The rod of a robot arm's counterbalance pulls on a cast lug through this part, with up to 45 kN across it, while the rod's eye swings slowly to and fro. From the lug's machined outer face, the lug has a 30 mm reamed bore 126 mm deep, crossed by a 64 mm slot that starts 36 mm in; the eye stands in the middle of the slot with a bronze bush of 30 mm bore and 45 mm length. Three M5 threads lie on a 50 mm circle in the outer face, which is 88 mm across. Wet grit reaches the outside, the part must be removable from that side, and 200 are made a year.

The pin is a beam on two supports, so bending sets the material. With the reactions at the middle of each ear, 45 kN gives about 800 N m, or 300 MPa in a 29.96 mm shank. Tempered 42CrMo4 carries that with room to spare; plain mild steel would yield.

- The shank is 124 mm long. It passes the slot and enters the far ear by 24 mm, and stops 2 mm short of the bore's floor.
- It is 0.04 mm under 30 mm, so it slides in by hand. The bush sees 45,000 / (30 × 45) = 33 MPa.
- A 62 × 6 mm flange in one piece with the shank takes three M5 screws. They only stop the pin from turning or creeping out.
- Both ends have 1 mm chamfers, and the tip has a centre hole for the lathe.
- The middle of the flange's outer face has an M10 thread 20 mm deep for a puller. Without it, a pin that rust or grit has stuck couldn't be taken out: the bore is blind, the flange lies flat on the lug, and its three holes have no thread to pull by. The drilling ends 17 mm short of the slot, so the shank is solid where it bends most. An M10 × 12 set screw with thread lock keeps the grit out.

It is turned from bar, drilled and tapped on the mill and blackened.

The part in build123d (millimetres):

```python
"""Rod pin."""

import math
from dataclasses import dataclass
from types import SimpleNamespace as Sizes
from build123d import *

X = Vector(1, 0, 0)
Z = Vector(0, 0, 1)
PITCH = {3: 0.5, 4: 0.7, 5: 0.8, 6: 1, 8: 1.25, 10: 1.5, 12: 1.75, 16: 2}  # ISO 261 coarse
CLEAR = {3: 3.4, 4: 4.5, 5: 5.5, 6: 6.6, 8: 9, 10: 11, 12: 13.5, 16: 17.5}  # ISO 273 medium
DRILL_POINT = 140
LEAD_IN = 0.8  # chamfer at the mouth of a seat
SLIP = 0.04  # play of a pilot or a sliding hub, off the shaft
TIGHT = 0.012  # interference of a pressed seat, k5 or M6
CENTRE_HOLE = 3.5  # depth of the 60 degree cone


def facing(way, x=0, y=0, z=0):
    """The plane through a point that looks along an axis."""
    return Plane((x, y, z), x_dir=Z if abs(way.X) > 0.5 else X, z_dir=way)


def polar(radius, angle):
    return radius * math.cos(math.radians(angle)), radius * math.sin(math.radians(angle))


def circle_of(count, diameter, start=None):
    return [polar(diameter / 2, (180 / count if start is None else start) + k * 360 / count) for k in range(count)]


def turned(outline, plane=Plane.XY):
    """The outline (radius, z) revolved about the plane's normal."""
    with BuildPart() as part:
        with BuildSketch(Plane(plane.origin, x_dir=plane.x_dir, z_dir=-plane.y_dir)):
            Polygon(*outline, align=None)
        revolve(axis=Axis(plane.origin, plane.z_dir))
    return part.part


def stepped(start, *steps, edge=0.5):
    """The outline (radius, z) of steps (diameter, end) with both ends chamfered; a bore takes a negative edge."""
    points, z = [], start
    for d, end in steps:
        points += [(d / 2, z), (d / 2, end)]
        z = end
    (first, _), (last, _) = points[0], points[-1]
    return [(first - edge, start), (first, start + abs(edge)), *points[1:-1], (last, z - abs(edge)), (last - edge, z)] if edge else points


def round_piece(outside, inside=None):
    return turned([*outside, *(inside or [(0, outside[0][1]), (0, outside[-1][1])])[::-1]])


@dataclass
class Holes:
    """Holes into a face, which is the plane. kind: drill, ream or tap; sink: a counterbore (diameter, depth); way: drilled on past the thread."""

    plane: Plane
    points: list
    d: float
    depth: float
    kind: str = "drill"
    through: bool = False
    sink: tuple = None
    fine: float = None
    way: float = 0

    @property
    def pitch(self):
        return self.fine or PITCH[self.d]

    @property
    def drill_d(self):
        return round(self.d - (self.pitch if self.kind == "tap" else 0.3 if self.kind == "ream" else 0), 2)

    @property
    def drill_depth(self):
        return self.depth + self.way + (0 if self.through or self.kind == "drill" else 2 * self.pitch if self.kind == "tap" else 1)

    def places(self, lift=0):
        """Where a screw's head bears."""
        return [self.plane.location * Pos(x, y, lift - (self.sink[1] if self.sink else 0)) for x, y in self.points]

    def cutters(self):
        r, core = self.d / 2, self.drill_d / 2
        mouth = [(self.sink[0] / 2, 1), (self.sink[0] / 2, -self.sink[1]), (r, -self.sink[1])] if self.sink else [(r, 1)]
        pilot = [(core, -self.depth), (core, -self.drill_depth)] if self.drill_depth > self.depth else []
        point = 0 if self.through or self.drill_d > 25 else core / math.tan(math.radians(DRILL_POINT / 2))
        tool = turned([(0, 1), *mouth, (r, -self.depth), *pilot, (0, -self.drill_depth - point)])
        return [self.plane.location * Pos(x, y) * tool for x, y in self.points]

    def threads(self):
        ends = lambda x, y, z: list(self.plane.from_local_coords((x, y, z)))
        return [{"male": False, "d": self.d, "pitch": self.pitch, "from": ends(x, y, 0), "to": ends(x, y, -self.depth)} for x, y in self.points]


def machine(features):
    """Cuts the named features from the part that is being built."""
    for feature in features.values():
        add(feature.cutters(), mode=Mode.SUBTRACT)


FOREARM_LENGTH = 1100
HAND_LENGTH = 230
WRIST_REDUCER = Sizes(flange_d=210, body_d=174, carrier_d=140, front=6, flange=(64, 76), height=80, input_d=36, case_bolts=(16, 8, 192), output_bolts=(12, 10, 116), grip=56, play=0.08)
HAND_REDUCER = Sizes(flange_d=210, body_d=174, carrier_d=140, front=6, flange=(10, 24), height=80, input_d=36, case_bolts=(16, 8, 192), output_bolts=(12, 10, 116), grip=56, play=0.08)
PLANETARY = Sizes(ratio=3, pilot=48, flange=(108, 8), body=(84, 30), neck=(60, 49), bolts=(4, 5, 96), sun=(36, -14, 21), output=(30, 21.1))
WRIST_MOTOR = Sizes(square=126, corner=46, flange=11, pilot=110, bolts=(4, 8, 130), length=130, cap=(100, 160), shaft=(24, 40), key=(8, 3), rotor=(74, 22, 88), plug=24)
PILOT_HEIGHT = 4
BEARINGS = {"6003": (17, 35, 10), "6010": (50, 80, 16), "6203": (17, 40, 12), "3003": (17, 35, 14), "61812": (60, 78, 10)}
HUB_SEAL = (50, 80, 8)


def bolt_holes(plane, bolts, depth, kind="drill", **more):
    count, thread, circle = bolts
    return Holes(plane, circle_of(count, circle), thread if kind == "tap" else CLEAR[thread], depth, kind, **more)


HORN = Sizes(pivot=(-440, 650), gap=184, ear=34, boss_d=96, edge=9, lashing=[(-430, 478), (-275, 478)],
             outline=[(-250, 393), (-520, 415), (-572, 520), (-528, 728), (-385, 742), (-215, 550), (-70, 486)], tail=(130, 478),
             bridge=[(-250, 396), (-490, 418), (-540, 490), (-522, 500), (-478, 438), (-250, 414)])
BALANCER = Sizes(y=-200, d=172, rear=-165, head=(200, 410, 485), collar=(174, 90), rod_d=45, rod_length=500, bore=80, eye=(76, 54), block=(205, 245), drop=138, flat=76, port=422, gallery=62)
PIN = Sizes(d=30, shoulder=38, play=0.25, flange=(62, 6), bolts=(3, 5, 50))
WIPER_WIDTH = 4
BUSH_FACE = BALANCER.collar[0] / 2 - WIPER_WIDTH
EAR_FACE = HORN.gap / 2 + HORN.ear + 2
FOREARM = Sizes(wall=13, rear=-185, nose=735, boss_d=336, motor_face=90, motor_wall=30, cup_d=286, side=131, bulkhead=(-60, -38), rear_rim=22, nose_rim=66)
MOTOR_PLATE = Sizes(thickness=20, length=468, width=180, corner=56, opening=(414, 120))
PULLEY = Sizes(teeth=28, pitch=8, belt=20, face=22, flange=(78, 1.5), hubs={30: (40, 14), 50: (58, 20)}, groove=(5.6, 3.6), land=0.69, back=1.55)  # HTD 8M
BELT_X = {"A4": -80, "A5": -118}  # the two pulleys of a belt have their flanges on opposite sides
ROLLER = Sizes(teeth=22, span=(9, 31), y=19.7, throw=6, hub=(22, 35), height=33, key=14, screw_seat=14)
ROLLER_SPACER = BELT_X["A4"] - BELT_X["A5"]
WRIST = Sizes(neck_d=200, lip=5, cross=-200, rear_r=86, gap=84, floor=102, side=132, rim=17, room=(100, 56), bridge=59, bridge_slope=30, buffer=180)
ARMS = {1: Sizes(tip_r=124, out=16), -1: Sizes(tip_r=90, out=0)}  # the fork's arms by their side along y; the far one holds the A5 reducer and stands further out
SPUR = Sizes(module=2.5, width=16, hub=8, backlash=0.1)
TEETH = {"spur gear": 32, "large spur gear": 64, "idler gear": 48, "small idler gear": 32}  # under 7 m/s at the pitch line
IDLER_FOOT = Sizes(d=60, width=26, thickness=10, pilot=(16, 8), screws=44)
LARGE_BEVEL = Sizes(module=4, teeth=22, face=12, neck=42, out=ARMS[1].out, hub=[(65, 54), (60 + TIGHT, 105), (HUB_SEAL[0], 124)],
                    bore=[(40 - TIGHT, 58), (36, 84), (35 - TIGHT, 94), (30 - TIGHT, 124)])
CARTRIDGE = Sizes(start=54, end=116, flange=14, shim=0.5)
SMALL_CARTRIDGE = Sizes(d=60, flange_d=88, bolts=(4, 6, 74), seat=WRIST.floor)
LARGE_CARTRIDGE = Sizes(d=100, flange_d=128, bolts=(4, 6, 114), seat=WRIST.floor + ARMS[1].out)
INPUT_CARTRIDGE = Sizes(d=100, flange_d=128, bolts=(4, 6, 114), seat=110, rear_bearing=88, seal=113)
SHAFT_D, SHOULDER_D, SPACER_BORE, WHEEL_BORE = 17, 22, 17.25, 30
SWING = Sizes(d=164, half=80, carrier=54, lip=4, mouth=174, nose_d=190, room=[(0, -55), (56, -55), (62, -49), (62, 14), (44, 31), (0, 31)])
FLANGE = Sizes(d=160, pilot=(80, 8), bolts=(6, 10, 125), dowel=10, lip=4)  # ISO 9409-1-125-6-M10
A6_OUTPUT = SWING.mouth + HAND_REDUCER.flange[1]
FLANGE_THICKNESS = HAND_LENGTH - A6_OUTPUT
GEAR_END = CARTRIDGE.end + SPUR.hub + SPUR.width
SHAFT_END = GEAR_END + 4
MOTOR_X = FOREARM.rear - MOTOR_PLATE.thickness
CROSS_X = FOREARM_LENGTH + WRIST.cross
PLANETARY_X = FOREARM.rear + PLANETARY.neck[1]
A6_SHAFT = Sizes(bar=18, bore=0, d=17, span=(PLANETARY_X - 24, CROSS_X - 15), raw=(PLANETARY_X + 1, CROSS_X - LARGE_BEVEL.bore[2][1]),
                 keys=(PLANETARY_X - 11, CROSS_X - 32), clips=(CROSS_X - 18.4,), rear=0, front=TIGHT)
SOCKET_END = Sizes(d=36, start=MOTOR_X + PILOT_HEIGHT + 1, depth=37)  # on a wrist motor's shaft
LAYSHAFT_D = 30
SPINDLE = Sizes(d=180, top=286, spigot=(172, 306), flange=(208, -127), nose=(110, -163), bolts=(6, 6, 195), rotor_d=100, shaft_d=70, collar=(94, -182), port_z=160, channel=76, air=64)
SPINDLE_HOUSING = Sizes(d=220, span=(-103, 76), flat=105)
WATER_RING = Sizes(d=180, bolts=(4, 6, 146), channel=6, seal=(10, 1.5))


def layshaft_steps(axis):
    """Collar, the pulley's seat, and the journal in the bulkhead."""
    return [(SOCKET_END.d, BELT_X[axis] - PULLEY.hubs[LAYSHAFT_D][1]), (LAYSHAFT_D, FOREARM.bulkhead[0] - 2), (SHOULDER_D, FOREARM.bulkhead[0]), (SHAFT_D + TIGHT, FOREARM.bulkhead[0] + BEARINGS["6003"][2])]


def cartridge_outline(size, bearing, *rear):
    """A seat for the bearing at the front; at the rear another, or the given steps."""
    end, (_, d, width) = size.seat + CARTRIDGE.flange, BEARINGS[bearing]
    return (stepped(CARTRIDGE.start, (size.d - SLIP / 2, size.seat + CARTRIDGE.shim), (size.flange_d, end), edge=LEAD_IN),
            stepped(CARTRIDGE.start, (d - TIGHT, CARTRIDGE.start + width), *(rear or [(d - 6, end - width), (d - TIGHT, end)]), edge=-0.5))


socket_floor = SOCKET_END.start + SOCKET_END.depth
IDLER_AT = CARTRIDGE.end + SPUR.hub + 1
idler_foot_top = facing(Z, z=WRIST.floor + IDLER_FOOT.thickness)
TURNED = {
    "trunnion pin": (stepped(-74, (PIN.d - SLIP, BUSH_FACE + PIN.play - EAR_FACE), (PIN.shoulder - SLIP, 0), PIN.flange, edge=1), None),
    "rod pin": (stepped(-124, (PIN.d - SLIP, 0), PIN.flange, edge=1), None),
    "A4 layshaft": (stepped(SOCKET_END.start, *layshaft_steps("A4")),
                    [*stepped(SOCKET_END.start, (WRIST_MOTOR.shaft[0], 0), edge=-0.5)[:2], (WRIST_MOTOR.shaft[0] / 2, socket_floor), (10, socket_floor), (10, socket_floor + 1), (0, socket_floor + 4.64)]),
    "A5 layshaft": (stepped(A6_SHAFT.span[0], (SHAFT_D, A6_SHAFT.raw[0]), *layshaft_steps("A5")), None),
    "roller spacer": (stepped(0, (ROLLER.hub[0], ROLLER_SPACER)), None),
    "bearing spacer": (stepped(LARGE_BEVEL.bore[0][1], (SHOULDER_D, LARGE_BEVEL.bore[1][1]), edge=0.3), stepped(LARGE_BEVEL.bore[0][1], (SPACER_BORE, LARGE_BEVEL.bore[1][1]), edge=-0.3)),
    "idler pin": (stepped(WRIST.floor - IDLER_FOOT.pilot[1], (IDLER_FOOT.pilot[0] - SLIP / 2, WRIST.floor), (IDLER_FOOT.d, idler_foot_top.origin.Z), (SHOULDER_D, IDLER_AT), (SHAFT_D + TIGHT, SHAFT_END - 1)), None),
    **{name: (stepped(CARTRIDGE.end, (bore + 14, GEAR_END - SPUR.width), (SPUR.module * (TEETH[name] + 2), GEAR_END)), stepped(CARTRIDGE.end, (bore, GEAR_END), edge=-0.5))
       for name, bore in (("spur gear", SHAFT_D), ("large spur gear", WHEEL_BORE))},
    **{name: (stepped(GEAR_END - SPUR.width, (SPUR.module * (TEETH[name] + 2), GEAR_END)), stepped(GEAR_END - SPUR.width, (31, IDLER_AT), (BEARINGS["3003"][1] - TIGHT, GEAR_END), edge=-0.5))
       for name in ("idler gear", "small idler gear")},
    "tool flange": (stepped(-FLANGE_THICKNESS - FLANGE.lip, (FLANGE.d, 0), edge=1),
                    stepped(-FLANGE_THICKNESS - FLANGE.lip, (WRIST_REDUCER.carrier_d, -FLANGE_THICKNESS), (50, -FLANGE.pilot[1]), (FLANGE.pilot[0], 0), edge=-LEAD_IN)),
    "spindle housing": (stepped(SPINDLE_HOUSING.span[0], (SPINDLE_HOUSING.d, SPINDLE_HOUSING.span[1]), edge=2), stepped(SPINDLE_HOUSING.span[0], (SPINDLE.d, SPINDLE_HOUSING.span[1]), edge=-1)),
    "water ring": (stepped(SPINDLE.nose[1], (WATER_RING.d, SPINDLE.flange[1]), edge=2), stepped(SPINDLE.nose[1], (SPINDLE.nose[0], SPINDLE.flange[1]), edge=-1)),
    "small cartridge": cartridge_outline(SMALL_CARTRIDGE, "6203"),
    "large cartridge": cartridge_outline(LARGE_CARTRIDGE, "6203"),
    "input cartridge": cartridge_outline(INPUT_CARTRIDGE, "61812", (74, INPUT_CARTRIDGE.rear_bearing), (BEARINGS["61812"][1] - TIGHT, INPUT_CARTRIDGE.seal), (HUB_SEAL[1], INPUT_CARTRIDGE.seat + CARTRIDGE.flange)),
}
PIN_CUTS = {"screw holes": bolt_holes(facing(Z, z=PIN.flange[1]), PIN.bolts, PIN.flange[1], through=True)}
ROD_PIN_CUTS = {**PIN_CUTS, "puller thread": Holes(facing(Z, z=PIN.flange[1]), [(0, 0)], 10, 20, "tap")}  # a set screw closes it


def centre_hole(z, way):
    return turned([(0, z), (CENTRE_HOLE * math.tan(math.radians(30)), z), (0, z + way * CENTRE_HOLE)])


def lathe_piece(name, features={}, *grooves):
    outside, inside = TURNED[name]
    with BuildPart() as piece:
        add(round_piece(outside, inside and [*inside, *([] if inside[-1][0] else [(0, outside[-1][1])])]))
        machine(features)
        for groove in grooves:
            add(groove, mode=Mode.SUBTRACT)
    return piece.part


def point(frame, x=0, y=0, z=0):
    return list((frame * Pos(x, y, z)).position)


result = lathe_piece('rod pin', ROD_PIN_CUTS, centre_hole(TURNED['rod pin'][0][0][1], 1))
```
